A ring is wanted to hold a motor's 42 magnets and close the magnetic path behind them, 1,200 a year. The magnets' backs lie on a 136.94 mm diameter and they are 30 mm long; take their rear ends as zero. Each pole carries about 0.2 mWb.

In front, the ring slides over an aluminium cap's 136.95 mm spigot up to a shoulder at 38.3 mm, and is fixed by eight M2.5 countersunk screws at 35.5 mm. The cap is 145 mm across and the ring mustn't stand proud of it. At the rear, a rim with a 141 mm bore is bonded over the first 2 mm. The ring passes on 29 N m at up to 3,400 rpm, in rain, and its mass counts in flight.

Flux needs iron, so this is mild steel, turned from tube to avoid boring out a solid bar. The bore is 137 mm, which centres on the spigot and leaves the magnets a 0.03 mm film of adhesive. With the outside at 145 mm, the wall is 4 mm.

Thirteen grooves, 1.1 mm wide and 1.5 mm deep, take off about 76 g. The 2.5 mm left under them is enough: half a pole's flux, 0.1 mWb, through 2.5 × 30 mm is 1.3 T. The grooves stop below the screws, so the countersinks keep the full wall.

Eight holes of 2.7 mm are countersunk in a jig, and the heads lie 0.05 mm deep. At 29 N m each screw carries about 53 N. A 140.94 mm spigot at the rear takes the rim. Black electrocoat keeps rust off; the bore is masked, since the magnets' adhesive covers it.

The model, in CadQuery:

```python
"""Flux ring, front end up. The magnets' rear ends, the brief's zero, lie at z = 20."""

import math

import cadquery as cq

BELL_D = 145
BREAK = 0.3  # broken edges
LEAD_IN = 0.5
RING_TOP, RING_END, RING_BORE = 58.3, 22, 137
GROOVES, GROOVE_W, GROOVE_PITCH, GROOVE_D, GROOVE_Z = 13, 1.1, 2.35, 142, 52.2
RING_SCREWS, RING_SCREW_Z = 8, 55.5
RIM_SEAT_D = 141
RIM_PLAY = 0.06
CORE_Z = 20
RING_SCREW = (2.5, 4.7, 8, 2.4)  # ISO 14581, hexalobular T8
CLEARANCE = {2.5: 2.7, 3: 3.2}  # ISO 273, fine
SUNK = 0.05  # countersunk heads lie this far below the face


def ring_screw_places():
    places = []
    for k in range(RING_SCREWS):
        a = 2 * math.pi * k / RING_SCREWS
        x, y = math.cos(a), math.sin(a)
        places.append(cq.Plane(origin=(BELL_D / 2 * x, BELL_D / 2 * y, RING_SCREW_Z), xDir=(-y, x, 0), normal=(x, y, 0)))
    return places


def groove_heights():
    return [GROOVE_Z - k * GROOVE_PITCH for k in range(GROOVES)]


r, bore, seat = BELL_D / 2, RING_BORE / 2, (RIM_SEAT_D - RIM_PLAY) / 2
ring = (
    cq.Workplane("XZ")
    .polyline([(bore + BREAK, CORE_Z), (seat - BREAK, CORE_Z), (seat, CORE_Z + BREAK), (seat, RING_END), (r, RING_END),
               (r, RING_TOP), (bore + LEAD_IN, RING_TOP), (bore, RING_TOP - LEAD_IN), (bore, CORE_Z + BREAK)])
    .close()
    .revolve(360, (0, 0, 0), (0, 1, 0))
)
grooves = (
    cq.Workplane("XZ")
    .pushPoints([(r, z) for z in groove_heights()])
    .rect(BELL_D - GROOVE_D, GROOVE_W)
    .revolve(360, (0, 0, 0), (0, 1, 0))
)
ring = ring.cut(grooves)
for place in ring_screw_places():
    ring = (
        ring.copyWorkplane(cq.Workplane(place))
        .pushPoints([(0, 0)])
        .cskHole(CLEARANCE[RING_SCREW[0]], RING_SCREW[1] + 2 * SUNK, 90, depth=r - bore + 1)
    )

result = ring
```
